Along one side of a robot's forearm runs a toothed belt, and this part encloses it to IP54 against weld spatter and knocks; the yearly need is 400. The forearm offers a milled rim 10 mm wide with eleven M3 threads, some 55 to 110 mm apart: ten along its middle, and the one at the wrist end 3.5 mm from its outer edge. From the wrist axis, the rim's outer corners and their radii are (−391, −27) R28, (−340, −27) R120, (−224, −2) R170, (37, −55) R47, (55, 37) R47, (−203, 89) R320 and (−391, 86) R42 mm. A 64 mm pulley on the wrist axis and a small one at (−318, 39) both stand 8 mm proud of the rim. The forearm should stay slim, under 20 mm added on this side.

The pulleys need 8 mm above the rim, and I give them 9, so the room clears them by 1 mm. A sand-cast roof can lie 1 mm off, which would use that up, so the joint face is milled to 9 ± 0.3 mm from the roof's inside, measured over both pulleys. With a 4 mm roof the cover stands 13 mm proud, inside the 20 allowed.

The curved outline and the domed edge come free in a sand casting of A356. A pressed cover would need a tool that 400 a year would hardly repay, and a flat plate can't clear the pulleys. The edge rounds over toward the rim, which also gives the pattern its draft, so spatter and cloths find no sharp step.

The casting is milled across its joint face, 10 mm wide like the forearm's, for liquid gasket. Eleven 3.4 mm holes follow that rim, and their heads are sunk to leave 4 mm of metal beneath. That many screws keep the long, thin joint closed between them.

The model, in CadQuery:

```python
"""J6 cover, the belt's cover on the forearm. The wrist axis runs along y through x = 640, z = 0; the joint face lies at y = 89, and the roof looks toward +y."""

import math
import cadquery as cq

CLEAR = 3.4
SINK = 6
STOCK = 2.5


def polar(radius, angle, centre=(0, 0)):
    return centre[0] + radius * math.cos(math.radians(angle)), centre[1] + radius * math.sin(math.radians(angle))


def corners(outline):
    """Each corner with its radius, the direction that reaches it, and the angle by which the outline turns there."""
    for a, b, c in zip(outline[-1:] + outline[:-1], outline, outline[1:] + outline[:1]):
        before, after = math.atan2(b[1] - a[1], b[0] - a[0]), math.atan2(c[1] - b[1], c[0] - b[0])
        yield b[:2], b[2], math.degrees(before), (math.degrees(after - before) + 180) % 360 - 180


def inset(outline, by):
    """A counter-clockwise outline, drawn in all round."""
    return [(*polar(by / math.cos(math.radians(turn / 2)), way + 90 + turn / 2, at), max(radius - math.copysign(1, turn) * by, 0) if radius else 0) for at, radius, way, turn in corners(outline)]


def segments(outline):
    """An outline's lines and arcs as (start, end, centre, angle); a line has no centre."""
    arcs = []
    for at, radius, way, turn in corners(outline):
        leg = radius * math.tan(math.radians(abs(turn) / 2))
        start = polar(-leg, way, at)
        arcs.append((start, polar(leg, way + turn, at), polar(math.copysign(radius, turn), way + 90, start), turn))
    pieces = [s for arc, following in zip(arcs, arcs[1:] + arcs[:1]) for s in (arc, (arc[1], following[0], None, 0))]
    return [s for s in pieces if math.dist(s[0], s[1]) > 1e-4]


def part_way(segment, fraction):
    start, end, centre, angle = segment
    if centre is None:
        return start[0] + (end[0] - start[0]) * fraction, start[1] + (end[1] - start[1]) * fraction
    return polar(math.dist(start, centre), bearing_of(centre, start) + angle * fraction, centre)


def bearing_of(a, b):
    return math.degrees(math.atan2(b[1] - a[1], b[0] - a[0]))


def on_outline(outline, wanted):
    """The points of an outline that lie nearest to the wanted ones."""
    along = [part_way(s, k / 100) for s in segments(outline) for k in range(100)]
    return [tuple(round(v, 1) for v in min(along, key=lambda p: math.dist(p, w))) for w in wanted]


FOREARM_LENGTH = 640
BARREL_FRONT = 245
ROOT_FACE = BARREL_FRONT + 2
J5_AT, TINE_R, TINE_LEAN = (FOREARM_LENGTH, 0), 47, 11.5
TINE_CORNERS = [polar(TINE_R * math.sqrt(2), a - TINE_LEAN, J5_AT) for a in (-45, 45)]
ARCH_TOP, ARCH_LOW = polar(264, 180 - TINE_LEAN, TINE_CORNERS[1]), polar(266, 180 - TINE_LEAN, TINE_CORNERS[0])
FOREARM_BACK = ROOT_FACE + 2
FOREARM_SIDE = [(FOREARM_BACK, -27, 28), (300, -27, 120), (*ARCH_LOW, 170), (*TINE_CORNERS[0], TINE_R), (*TINE_CORNERS[1], TINE_R), (*ARCH_TOP, 320), (FOREARM_BACK, ARCH_TOP[1] - 3, 42)]
FOREARM_HALF = 89
FOREARM_RIM = 10
COVER_SCREWS = [*on_outline(inset(FOREARM_SIDE, FOREARM_RIM / 2 - 1.5), [(682, 9)]),
                *on_outline(inset(FOREARM_SIDE, FOREARM_RIM / 2), [(342, 84), (452, 80), (536, 62), (616, 46), (603, -35), (516, -18), (428, -3), (336, -15), (254, 62), (252, 6)])]
COVER_SKIN = [(FOREARM_HALF - STOCK + 15.5 * math.sin(math.radians(a)), 27 * (1 - math.cos(math.radians(a))) ** 1.3 + a / 200) for a in range(0, 90, 11)]  # level, and how far the outline is drawn in
COVER_ROOM = [(FOREARM_HALF - STOCK, FOREARM_RIM), (95, FOREARM_RIM + 1), (98, 18)]
COVER_HEADS = FOREARM_HALF + 4


def sketch(outline, level):
    """An outline as a wire, square to the y axis."""
    def at(point):
        return cq.Vector(point[0], level, point[1])

    return cq.Wire.assembleEdges([cq.Edge.makeThreePointArc(at(s[0]), at(part_way(s, 0.5)), at(s[1])) if s[2] else cq.Edge.makeLine(at(s[0]), at(s[1])) for s in segments(outline)])


def tapered(outline, levels, ruled=True):
    """A loft through (level, how far the outline is drawn in there)."""
    return cq.Workplane(obj=cq.Solid.makeLoft([sketch(inset(outline, by), level) for level, by in levels], ruled))


outside = tapered(FOREARM_SIDE, COVER_SKIN, False)
room = tapered(FOREARM_SIDE, COVER_ROOM)

# Faces first, then the holes.
joint_face = cq.Workplane("XZ", origin=(0, FOREARM_HALF, 0))
flat = joint_face.center(450, 20).rect(600, 300).extrude(2 * STOCK)
sinks = cq.Workplane("XZ", origin=(0, COVER_HEADS, 0)).pushPoints(COVER_SCREWS).circle(SINK / 2).extrude(-9)
drills = cq.Workplane("XZ", origin=(0, FOREARM_HALF, 0)).pushPoints(COVER_SCREWS).circle(CLEAR / 2).extrude(-6)

result = outside.cut(room).cut(flat).cut(sinks).cut(drills)
```
